A robotic mower must notice when its nose is lifted, so its castor drops 10 mm, and this part carries the swivel stem and slides in a blind guide in the hull. With the hull floor's underside as datum and the castor up, the guide's ceiling is 34 mm high and its pocket can be shaped to suit within 52 x 31 mm; two 608 bearings (22 mm outside, 7 mm wide) start at -3 and 18 mm, a spring 21 mm across presses on the upper one from the ceiling, two magnets, 6 x 3 mm, must lie at the top, 18.5 mm to each side, under fixed sensors, and a steel plate below the datum, with a 27.8 mm hole, keeps the part in. The castor's axle lies 58 mm under the datum and may be pushed with 110 N, mud and grass get in, and 30,000 a year are needed.

The magnets must stay under their sensors while the castor swivels, so the slider may move but not turn. I make it a tube 27 mm across and 37 mm long with a wing at each side. The wings key it in the guide, carry the magnets in pockets at their tops, and end 10 mm above the retaining plate. They land on it when the castor has dropped.

The push of 110 N acts 58 mm under the lower bearing, whose fellow is 21 mm higher. That gives about 420 N below and 310 N above, or under 3 MPa on the seats. PA6-GF30 takes this with a wall of about 2.5 mm.

Both bearing seats are moulded with stock and bored to 21.96 mm. Above the upper one the bore opens to 22.8 mm as room for the spring. The wings are cored from below to keep their walls even, with 2 mm left under each magnet. The mould parts under the wings.

CAD program (FreeCAD, mm):

```python
"""Castor slider, drawn with the castor up. Heights count from the ground; the hull floor's underside is at STEP."""

import math
import FreeCAD as App
import Part
from FreeCAD import Vector

SIDES = (-1, 1)  # left, right
SEAT_GRIP = 0.04  # interference of a bearing in plastic
STEP = 100
SLIDER_LOW, SLIDER_TOP, SLIDER_R, WING_Y, DROP = 97, 134, 13.5, 18.5, 10
STEM_BEARINGS = (SLIDER_LOW, 118)  # bearings 608, 8 x 22 x 7


def tan(degrees):
    return math.tan(math.radians(degrees))


def outline(half, z=0, inset=0):
    """The closed, symmetric plan at height z, drawn in by inset."""
    x, y, r = half
    radius = r - inset
    arcs = []
    for k, (sx, sy) in enumerate([(1, 1), (-1, 1), (-1, -1), (1, -1)]):
        centre = Vector(sx * (x - r), sy * (y - r), z)
        angles = [math.radians(90 * k + turn) for turn in (0, 45, 90)]
        arcs.append([centre + Vector(radius * math.cos(a), radius * math.sin(a), 0) for a in angles])
    edges = []
    for k, arc in enumerate(arcs):
        edges.append(Part.LineSegment(arcs[k - 1][2], arc[0]).toShape())
        edges.append(Part.Arc(*arc).toShape())
    return Part.Wire(edges)


def stack(half, *levels):
    """A body through one plan at several levels (height, inset)."""
    return Part.makeLoft([outline(half, z, inset) for z, inset in levels], True, True)


def peg(d, root, tip, draft=0.6):
    """A boss or core pin along z, d across at its tip and wider toward its root."""
    base, direction = Vector(0, 0, root), Vector(0, 0, math.copysign(1, tip - root))
    length = abs(tip - root)
    if draft:
        return Part.makeCone(d / 2 + length * tan(draft), d / 2, length, base, direction)
    return Part.makeCylinder(d / 2, length, base, direction)


def bearing_seat(d, mouth, floor):
    """The bored seat of an outer ring with its lead-in."""
    seat = peg(d - SEAT_GRIP, mouth, floor, 0)
    return seat.fuse(peg(d - 0.6, mouth, mouth + math.copysign(0.9, floor - mouth), 30))


def slider_body(low, high):
    """The castor slider's outline, a tube with two wings."""
    wing = 5
    wings = stack((wing, WING_Y + wing, wing - 0.2), (low, (low - high) * tan(0.6)), (high, 0))
    return peg(2 * SLIDER_R, low, high).fuse(wings)


lower, upper = STEM_BEARINGS
slider = slider_body(STEP + DROP, SLIDER_TOP)
slider = slider.fuse(peg(2 * SLIDER_R + 0.2, STEP + DROP, SLIDER_LOW)).removeSplitter()

# seats of two 608 bearings
bore = bearing_seat(22, lower, lower + 7).multiFuse([
    peg(20.2, upper, lower + 7),
    bearing_seat(22, upper + 7, upper),
    peg(22.8, SLIDER_TOP, upper + 7),
])
slider = slider.cut(bore)

pocket = stack((3.2, 3.9, 1.5), (STEP + DROP, 0), (SLIDER_TOP - 5.2, 0.25))
for s in SIDES:
    slider = slider.cut(peg(6.15, SLIDER_TOP, SLIDER_TOP - 3.2, 0).translated(Vector(0, s * WING_Y, 0)))
    slider = slider.cut(pocket.translated(Vector(0, s * (WING_Y - 0.8), 0)))

result = slider.removeSplitter()
Part.show(result)
```
